In a robot vacuum this part surrounds a 38 mm brush roller, carries its drive and floats with the floor, 100,000 a year, amid grit and hair. With x forward and y left from the midpoint between the wheels and z up from the floor, the roller's axis is at x -27, z 19, from y -72 to 79; its 12 mm square end cap on the left must drop out downward once the roller has moved 5 mm left off its hexagonal drive, and on the right a gear case with a 12.2 mm snout and a face at y -81.6 takes screws at (x -36, z 34.5) and (x -11, z 11.5) and reacts 0.15 Nm. It swings 6.5 degrees up and 2 down in 5.3 mm chassis slots at x 14, z 22, y ±39, above chassis pads at x 1 to 4, y ±42, z 18.5, and under a duct at z 49 and a 24 mm lidar motor at x -27, y 0 that reaches down to z 45.2; air leaves rearward at x -51 through 86 x 13 mm (z 23 to 36) into a silicone cuff 1.4 mm thick, and a guard with its top at z 7.2 hangs from it by hooks at x -5, y ±60, z 15.3, and by bolts at x -52, z 8.8 that reach out to y ±49.3.

Air must pass close round the roller, so the part is a tunnel of 19.8 mm inner radius, 0.8 mm off the bristles, with 1.6 mm walls and an open underside. PC-ABS is tough enough for grit and moulds all the features in one piece.

At the left a slot 12.5 mm wide lets the end cap slide down with the roller. The tunnel runs 6 mm past the roller there, so that the roller can first slide off its drive. At the right a 12.3 mm hole takes the snout, and two 5 mm bosses hold the gear case.

Two arms reach forward to 5 mm pivot pegs. A small post on the roof meets the duct at 6.5 degrees, which ends the upward swing. At 2 degrees down the undersides of the arms meet the chassis pads.

Round the air outlet runs a groove 1.1 mm wide and 1.8 mm deep. It squeezes the cuff by 0.3 mm and needs no clamp. A front flange, 2.2 mm thick, catches the guard's hooks, and two rear lugs catch its bolts.

One slide forms the outlet and its groove, another the drive end.

CAD program (CadQuery, mm):

```python
"""Roller housing."""

import math
import cadquery as cq


def polar(r, angle, about=(0, 0)):
    return (about[0] + r * math.cos(math.radians(angle)), about[1] + r * math.sin(math.radians(angle)))


WALL = 2.2
THIN = 1.6
DRAFT = 0.6
SMALL_BOSS = 4.6
SMALL_PILOT = 1.8
ROLLER_X = -27
ROLLER_D = 38
ROLLER_Y = (-72, 79)
ROLLER_Z = ROLLER_D / 2
FRAME_Z = 5
BOLT = (-53.5, -50.2, 8, 47.3)
BOLT_Z = (7.3, 10.3)
BOLT_LUG = (47.5, 53)
ROLLER_CASE_Y = -83.2
ROLLER_SCREWS = [(-9, 15.5), (16, -7.5), (36.5, 25.5)]
FLOAT_PIVOT = (14, 22)
FLOAT_Y = 41
FLOAT = 6.5
THROAT_X, THROAT_Y, THROAT_Z, FLANGE_X, FLANGE_Z, FLOAT_STOP = -51, 43, (23, 36), -4.6, 13, (-45, 30)
DUCT_Z = 49
CUFF_GROOVE = 1.1
CUFF_DEPTH = 1.8
CUFF_WALL = 1
COLLAR = 2 * CUFF_WALL + CUFF_GROOVE
THROAT_SEAT = (THROAT_Y + 0.2, THROAT_Z[0] - 0.2, THROAT_Z[1] + 0.2)
TUNNEL = (ROLLER_Y[0] - 0.6, 85, ROLLER_D / 2 + 0.8)  # its ends and inner radius

right, left, r = TUNNEL
(px, pz), (low, high), shelf = FLOAT_PIVOT, THROAT_Z, FLANGE_Z + WALL


def tunnel_form(t):
    """The room round the roller, grown by t."""
    foot = FRAME_Z + WALL - (not t)
    radius = r + t
    # the sides are tangent to the roller's arc and to small circles at the feet
    dx, dz = radius - 0.8, -6 - ROLLER_Z
    angle = math.degrees(math.acos((radius - 1.1) / math.hypot(dx, dz)) + math.atan2(dz, dx))
    x0, z0 = polar(1.1, angle, (dx, dz))
    x1, z1 = polar(radius, angle)
    form = (
        cq.Workplane("XZ", origin=(ROLLER_X, left + t + 1, ROLLER_Z))
        .moveTo(x0, z0)
        .lineTo(x1, z1)
        .threePointArc((0, radius), (-x1, z1))
        .lineTo(-x0, z0)
        .close()
        .extrude(left - right + 2 * t + 2)
    )
    ends = (
        cq.Workplane("XY", origin=(-30, (left + right) / 2, foot))
        .rect(60, left - right + 2 * t)
        .extrude(50 - foot, taper=DRAFT)
    )
    return form.intersect(ends)


def opening(half, low, high, by=0):
    """A section of the way from the roller to the bin, grown all round."""
    return cq.Sketch().rect(2 * (half + by), high - low + 2 * by).vertices().fillet(1.5 + by)


def throat_plane(x):
    return cq.Workplane("YZ", origin=(x, 0, (low + high) / 2))


roller_screws = [(x + ROLLER_X, z + ROLLER_Z) for x, z in ROLLER_SCREWS[:2]]

# collar of the throat
part = (
    throat_plane(ROLLER_X - 4)
    .placeSketch(opening(*THROAT_SEAT, COLLAR + 0.4))
    .extrude(THROAT_X - (ROLLER_X - 4), taper=DRAFT)
)
roof_x = THROAT_X + CUFF_DEPTH + THIN
roof = (
    cq.Workplane("XY", origin=((roof_x + ROLLER_X) / 2, 0, high + 5))
    .rect(ROLLER_X - roof_x, 120)
    .extrude(THIN + 0.2 - 5, taper=DRAFT)
)
part = part.cut(roof)  # its roof passes under the lidar motor
part = part.union(tunnel_form(THIN))

# the guard's hooks catch on it
flange = (
    cq.Workplane("XZ", origin=(0, left + 1, 0))
    .polyline([(-8, FLANGE_Z), (FLANGE_X, FLANGE_Z), (FLANGE_X, shelf), (-8, shelf + 0.05)])
    .close()
    .extrude(left - right + 2)
)
part = part.union(flange)

# and its bolts on these
lug_x = (BOLT[0] - 0.3, ROLLER_X - r)
lug_y = sum(BOLT_LUG) / 2
lugs = (
    cq.Workplane("XY", origin=(sum(lug_x) / 2, 0, FRAME_Z + WALL))
    .pushPoints([(0, lug_y), (0, -lug_y)])
    .rect(lug_x[1] - lug_x[0], BOLT_LUG[1] - BOLT_LUG[0])
    .extrude(sum(BOLT_Z) / 2 - 0.1 - FRAME_Z - WALL)
)
part = part.union(lugs)

# meets the duct at the top of the float
stop = pz + (DUCT_Z - pz - (px - FLOAT_STOP[0] + 1.5) * math.sin(math.radians(FLOAT))) / math.cos(math.radians(FLOAT))
float_stop = (
    cq.Workplane("XY", origin=(*FLOAT_STOP, high + 1))
    .rect(3, 3)
    .extrude(stop - high - 1, taper=DRAFT)
)
part = part.union(float_stop)

# arms with the float's pivots, whose sides narrow up and down from the pivot
arm_y = FLOAT_Y + 1.5
arm = (
    cq.Workplane("XZ", origin=(0, arm_y, 0))
    .polyline([(-12, shelf - 1), (FLANGE_X, shelf - 1), (FLANGE_X, pz), (px, pz + 2), (-12, pz + 11)])
    .close()
    .extrude(2.4, both=True)
)
arm = arm.union(
    cq.Workplane("XZ", origin=((px - 4) / 2, arm_y, pz)).slot2D(px + 4 + 6, 6).extrude(2.4, both=True)
)
middle = cq.Workplane("XY", origin=(0, arm_y, pz))
sides = middle.rect(100, 2.8).extrude(12, taper=DRAFT).union(
    cq.Workplane("XY", origin=(0, arm_y, pz)).rect(100, 2.8).extrude(shelf - 2 - pz, taper=DRAFT)
)
pivot = cq.Workplane("XZ", origin=(px, FLOAT_Y + 1, pz)).circle(5 / 2).extrude(5.2)
arm = arm.intersect(sides).union(pivot)
part = part.union(arm).union(arm.mirror("XZ"))

# screw bosses
boss_end = ROLLER_CASE_Y + THIN
bosses = (
    cq.Workplane("XZ", origin=(0, right - 1, 0))
    .pushPoints(roller_screws)
    .circle((SMALL_BOSS + 0.4) / 2)
    .extrude(right - 1 - boss_end, taper=1)
)
part = part.union(bosses)

# room for the roller, the key of its cap and the throat
cap_key = (
    cq.Workplane("XY", origin=(ROLLER_X, left + 1, FRAME_Z))
    .rect(12.5, 6)
    .extrude(ROLLER_Z + 6.1 - FRAME_Z, taper=DRAFT)
)
throat = (
    throat_plane(THROAT_X - 1)
    .placeSketch(opening(THROAT_Y, low, high))
    .extrude(ROLLER_X - THROAT_X + 1, taper=DRAFT)
)
part = part.cut(tunnel_form(0)).cut(cap_key).cut(throat)

# the groove round the opening that squeezes a cuff of the bellows
outside = (
    throat_plane(THROAT_X)
    .placeSketch(opening(*THROAT_SEAT, CUFF_WALL + CUFF_GROOVE))
    .extrude(CUFF_DEPTH, taper=DRAFT)
)
inside = (
    throat_plane(THROAT_X)
    .placeSketch(opening(*THROAT_SEAT, CUFF_WALL))
    .extrude(CUFF_DEPTH, taper=-DRAFT)
)
part = part.cut(outside.cut(inside))

# bore for the roller's end and pilot holes
bore = cq.Workplane("XZ", origin=(ROLLER_X, right + 1, ROLLER_Z)).circle(12.3 / 2).extrude(4)
pilots = (
    cq.Workplane("XZ", origin=(0, boss_end, 0))
    .pushPoints(roller_screws)
    .circle(SMALL_PILOT / 2)
    .extrude(boss_end - (right - 2), taper=DRAFT)
)
result = part.cut(bore).cut(pilots)
```
